A bone-anchored leg hangs on a post with a 19 mm square head; this body grips the head and turns with it when a twist release trips at 15 N m. Heights are from its lower face. The head sits from 23 to 41 mm, with a screw head 10 mm wide and 6 mm high beneath. Four jaws, 8.9 mm wide, reach in from 35.5 to 42.4 mm and press on its flats, pushed by an M36 x 1.5 collar that rises 3.75 mm to open. Each jaw has a lip that catches over the head's shoulder, and a heel from 31.5 to 35.5 mm, which a 2.6 mm spring at 33.1 mm, 3.7 mm long when fitted, pushes outward. A ball plunger in the collar clicks at 20 mm. Bronze faces at 0 and 13 mm and a 36.04 mm bush up to 16 mm carry the body, inside a ring of 42 mm bore. Two plungers, 12.8 mm wide and 10.4 mm high, push outward into that ring from 12.5 mm disc springs. Bending reaches 100 N m. Rain enters from above. 300 a year.

Jaws, plungers and bearings all rub on this body, so it is turned from stainless 420, hardened, and ground on its bearing faces.

The square socket is 19.12 mm, so shape takes twist and bending, while the jaws remove play and keep the head from slipping out. They slide in four closed windows 9 mm wide. At the neck, 31 mm across, 100 N m gives about 45 MPa.

The plungers lie in a slot 13 mm wide and 10.6 mm high. Above it the 41.7 mm flange stays an unbroken ring 2.4 mm thick, which gives the upper bronze face a full track. The springs have a pocket below the socket, with a 3 mm floor between, so water cannot fall on them from the socket; a 2.5 mm cross hole drains it. That hole opens just above the bush, which has 0.09 mm of play and no seal, so some water can creep down to the springs. The bush is therefore packed with MoS2 paste, and the springs are stainless.

The thread is only 5.5 mm long and starts at 25.75 mm, which leaves room for the collar's plunger to rise. Twenty-four dimples round the neck give the clicks.

The part in CadQuery (millimetres):

```python
"""Clamp body. Its lower face lies at z = 130, so heights here are 130 mm more than those in the brief."""

import math
import cadquery as cq

SIDES = (1, -1)
POINT = 0.3  # height of a drill's point, in diameters


def tan(degrees):
    return math.tan(math.radians(degrees))


HOUSING_BOTTOM = 130
HOUSING_TOP = 146
RING_IN = 21
RING_TOP = 143
TWIST_GAP = 13
TWIST_SLOT = 10.6
STACK_POCKET, FLANGE_POCKET = 28, (12.4, 21, 8.2)  # length of the springs' room; place, length and width of two lightening pockets
COLLAR_THREAD = 36
COLLAR_PITCH = 1.5
COLLAR_TURNS = 2.5  # from tight to the stop
COLLAR_LIFT = COLLAR_TURNS * COLLAR_PITCH
DETENT_Z = 150
DETENT_D = 4
BODY_NECK_R = 15.5
DIMPLE_D = 2
DIMPLES = 24
POST_AF = 19
POST_CORNER = 4.6
POST_Z = 153
SOCKET_AF, SOCKET_CORNER, SOCKET_TOP, SOCKET_LEAD, WELL_D, WELL_FLOOR = POST_AF + 0.12, POST_CORNER - 0.1, 175.5, 0.6, 11, 146
JAW_Z, JAW_WINDOW, JAW_SLOT, JAW_R, JAW_ANGLE = 165.5, 7, 9, 16.2, 14
JAW_HEEL_X = 14
JAW_HEEL = 4
JAW_STOP_X = 13.7
JAW_SPRING_D = 2.6
JAW_SPRING_FITTED = 3.7
JAW_SPRING_Z = JAW_Z - 2.4
THREAD_BOTTOM, THREAD_TOP = DETENT_Z + DETENT_D / 2 + COLLAR_LIFT, JAW_Z - JAW_HEEL - 0.3
RING_HEIGHT = RING_TOP - HOUSING_BOTTOM


def cone_r(z):
    return JAW_R - (z - JAW_Z) * tan(JAW_ANGLE)


FLANGE_R = RING_IN - 0.15
FLANGE_TOP = RING_TOP - 0.02
SPINDLE_R = COLLAR_THREAD / 2 - 0.025  # runs in the bush, which passes over the collar's thread
CLAMP_BODY = [(0, HOUSING_BOTTOM), (FLANGE_R - 0.4, HOUSING_BOTTOM), (FLANGE_R, HOUSING_BOTTOM + 0.4), (FLANGE_R, FLANGE_TOP), (SPINDLE_R, FLANGE_TOP),
              (SPINDLE_R, HOUSING_TOP), (BODY_NECK_R, HOUSING_TOP), (BODY_NECK_R, THREAD_BOTTOM), (COLLAR_THREAD / 2, THREAD_BOTTOM),
              (COLLAR_THREAD / 2, THREAD_TOP - 0.8), (COLLAR_THREAD / 2 - 0.8, THREAD_TOP), (JAW_R - 0.5, THREAD_TOP), (JAW_R - 0.5, JAW_Z),
              (cone_r(SOCKET_TOP) - 0.5, SOCKET_TOP), (WELL_D / 2, SOCKET_TOP), (WELL_D / 2, WELL_FLOOR), (0, WELL_FLOOR)]


def level(z):
    return cq.Workplane("XY", origin=(0, 0, z))


def around(tool, radius, z, count):
    """Copies of a tool, which points along -x from the origin, set evenly about the axis."""
    shape = tool.val()
    return level(z).polarArray(radius, 0, 360, count).eachpoint(lambda loc: shape.moved(loc), True)


socket = level(POST_Z).rect(SOCKET_AF, SOCKET_AF).extrude(SOCKET_TOP - POST_Z).edges("|Z").fillet(SOCKET_CORNER)
socket_mouth = cq.selectors.BoxSelector(
    (-SOCKET_AF / 2 - 0.1, -SOCKET_AF / 2 - 0.1, SOCKET_TOP - 0.1),
    (SOCKET_AF / 2 + 0.1, SOCKET_AF / 2 + 0.1, SOCKET_TOP + 0.1),
    boundingbox=True,
)
jaw_flats = level(THREAD_TOP).circle(RING_IN).rect(2 * JAW_STOP_X, 2 * JAW_STOP_X).extrude(SOCKET_TOP - THREAD_TOP)
twist_slot = level(HOUSING_BOTTOM).rect(50, TWIST_GAP).extrude(TWIST_SLOT)
flange_pockets = (
    level(HOUSING_BOTTOM)
    .pushPoints([(0, s * FLANGE_POCKET[0]) for s in SIDES])
    .slot2D(*FLANGE_POCKET[1:])
    .extrude(TWIST_SLOT)
)
stack_pocket = level(HOUSING_BOTTOM).rect(STACK_POCKET, TWIST_GAP).extrude(RING_HEIGHT).edges("|Z").fillet(5)

jaw_spring_hole = cq.Workplane("YZ").circle((JAW_SPRING_D + 0.2) / 2).extrude(-(JAW_SPRING_FITTED - JAW_HEEL_X + JAW_STOP_X))
# drains the socket, whose floor is shut over the springs
drain = cq.Workplane("YZ", origin=(-BODY_NECK_R, 0, WELL_FLOOR + 1.4)).circle(2.5 / 2).extrude(2 * BODY_NECK_R)
dimple = (
    cq.Workplane("XZ")
    .polyline([(0, 0), (0, DIMPLE_D / 2), (-0.5, DIMPLE_D / 2), (-0.5 - POINT * DIMPLE_D, 0)])
    .close()
    .revolve(360, (0, 0, 0), (1, 0, 0))
)

result = (
    cq.Workplane("XZ")
    .polyline(CLAMP_BODY)
    .close()
    .revolve(360, (0, 0, 0), (0, 1, 0))
    .cut(socket)
    .faces(">Z")
    .edges(socket_mouth)
    .chamfer(SOCKET_LEAD)
    .cut(jaw_flats)
    .cut(level(JAW_Z).rect(50, JAW_SLOT).extrude(JAW_WINDOW))
    .cut(level(JAW_Z).rect(JAW_SLOT, 50).extrude(JAW_WINDOW))
    .cut(twist_slot)
    .cut(flange_pockets)
    .cut(stack_pocket)
    .cut(around(jaw_spring_hole, JAW_STOP_X, JAW_SPRING_Z, 4))
    .cut(drain)
    .cut(around(dimple, BODY_NECK_R, DETENT_Z, DIMPLES))
)
```
